Design the arm that carries one motor of a quadcopter. Measure from the motor's axis, along the arm toward the body.

The motor stands on top with four M3 screws on a 19 mm circle. A 5.7 mm screw head turns on its axis, 0.25 mm above the arm. Two M3 screws at 130 and 148 mm clamp the root between two flat plates, which cover it from about 124 mm inward. The root must also seat against a cross-shaped key with 5 mm wide limbs and 3 mm radii in its inner corners. The key's centre is at 160.2 mm, 3.8 mm to one side, and its limbs lie at 35° and 55° to the arm.

Three 2.2 mm wires run along the top at 2.3 mm pitch. Burst thrust is 25 N upward, and the motor should lift no more than 2.5 mm. Two of the four corners mirror the other two. The arm sits in the propeller's wash and meets the ground first in a crash. Yearly need: 80,000.

Stiffness sets the thickness. At 5 mm, taken as a bar 12.5 mm wide, the motor lifts 25 × 124³ / (3 × 71,700 × 130) = 1.7 mm; 4 mm would give 3.3 and miss the limit.

I mill the arm from 5 mm 7075-T6 plate, drill its holes in the same clamping, and anodise it. Blanking would be quicker but does not suit it: a punch for the 3.2 mm holes would bear 4 × 5 × 330 / 3.2 = 2,060 MPa, about the limit of hardened tool steel, and a sheared edge this thick slopes by more than the 0.1 mm left at the key. A flat piece has no top or bottom, so the same piece turned over fits the mirrored corners, and one program makes all 80,000.

Between motor and root the arm is narrowest just inside the motor, 9.2 mm. That still carries the 6.8 mm band of wires and blocks little of the wash. It widens to 15 mm at the inner screw as the bending grows. The worst section is through the outer screw hole: 25 × 130 / (10.9 × 5²/6) = 72 MPa.

The root ends in two faces at right angles, 0.1 mm clear of the key's limbs. A 7 mm hole under the motor keeps the turning screw head free.

CAD program (FreeCAD, mm):

```python
"""Arm."""

import math
import FreeCAD as App
import Part
from FreeCAD import Vector

MOTOR_X, MOTOR_Y = 129, 95
ARM_ANGLE = 35  # from the cross axis
M3_CLEAR = 3.2
ARM_T = 5
ARM_HALF = [(-18.5, 3, 2.5), (-12, 4.5, 4), (-8.5, 12, 4), (0, 10, 6), (7.5, 12, 5), (15.5, 6.2, 16), (29, 4.5, 60)]
ARM_WAIST, ARM_TAPER = ARM_HALF[-1], 1.45  # degrees a side
ARM_SCREWS = (130, 148)  # from the motor's axis
MOTOR_PCD, MOTOR_RELIEF = 19, 7  # standard motor face, 4 x M3 on a 19 circle
KEY_W = 5
KEY_R = 3
KEY_PLAY = 0.1


def polar(radius, degrees):
    return radius * math.cos(math.radians(degrees)), radius * math.sin(math.radians(degrees))


def on_arm(along, across=0):
    """A point given from the motor's axis, along the arm toward the body and across it toward the craft's cross axis; returned from the craft's centre."""
    (ax, ay), (cx, cy) = polar(along, ARM_ANGLE + 180), polar(across, ARM_ANGLE - 90)
    return MOTOR_X + ax + cx, MOTOR_Y + ay + cy


def in_arm(x, y):
    """The same point of the front right arm, the other way round."""
    turn = App.Rotation(Vector(0, 0, 1), 180 - ARM_ANGLE)
    v = turn.multVec(Vector(x - MOTOR_X, y - MOTOR_Y, 0))
    return v.x, v.y


MOTOR_SCREW_POINTS = [polar(MOTOR_PCD / 2, 45 + 90 * k) for k in range(4)]


def outline(corners):
    """The face inside corners (x, y, radius), made of lines and tangent arcs."""
    points, turns = [Vector(x, y, 0) for x, y, _ in corners], []
    for k, (point, corner) in enumerate(zip(points, corners)):
        back = (points[k - 1] - point).normalize()
        on = (points[(k + 1) % len(points)] - point).normalize()
        radius, half = corner[2], back.getAngle(on) / 2
        run = radius / math.tan(half)
        crown = point + (back + on).normalize() * (radius / math.sin(half) - radius)
        turns.append((point + back * run, crown, point + on * run))
    edges = []
    for k, (start, crown, end) in enumerate(turns):
        if (start - turns[k - 1][2]).dot(points[k] - points[k - 1]) <= 0:
            raise ValueError(f"the radii at {corners[k - 1]} and {corners[k]} overlap")
        edges.append(Part.LineSegment(turns[k - 1][2], start).toShape())
        edges.append(Part.Arc(start, crown, end).toShape())
    return Part.Face(Part.Wire(edges))


def make_arm():
    """One arm serves all four corners: two of them lie upside down."""
    def flank(sign):
        return (*on_arm(ARM_WAIST[0], sign * ARM_WAIST[1]), *polar(1, ARM_ANGLE + 180 + sign * ARM_TAPER))

    seat = KEY_W / 2 + KEY_PLAY
    x, y, dx, dy = flank(1)
    waist_side = x + (seat - y) * dx / dy
    x, y, dx, dy = flank(-1)
    nose_side = y + (seat - x) * dy / dx
    root = [(*in_arm(waist_side, seat), 2), (*in_arm(seat, seat), KEY_R), (*in_arm(seat, nose_side), 2)]
    corners = ARM_HALF + root + [(x, -y, r) for x, y, r in ARM_HALF[::-1]]
    arm = outline(corners).extrude(Vector(0, 0, ARM_T))
    holes = [
        Part.makeCylinder(M3_CLEAR / 2, ARM_T + 2, Vector(x, y, -1))
        for x, y in MOTOR_SCREW_POINTS + [(along, 0) for along in ARM_SCREWS]
    ]
    holes.append(Part.makeCylinder(MOTOR_RELIEF / 2, ARM_T + 2, Vector(0, 0, -1)))
    return arm.cut(holes)


result = make_arm()
Part.show(result)
```
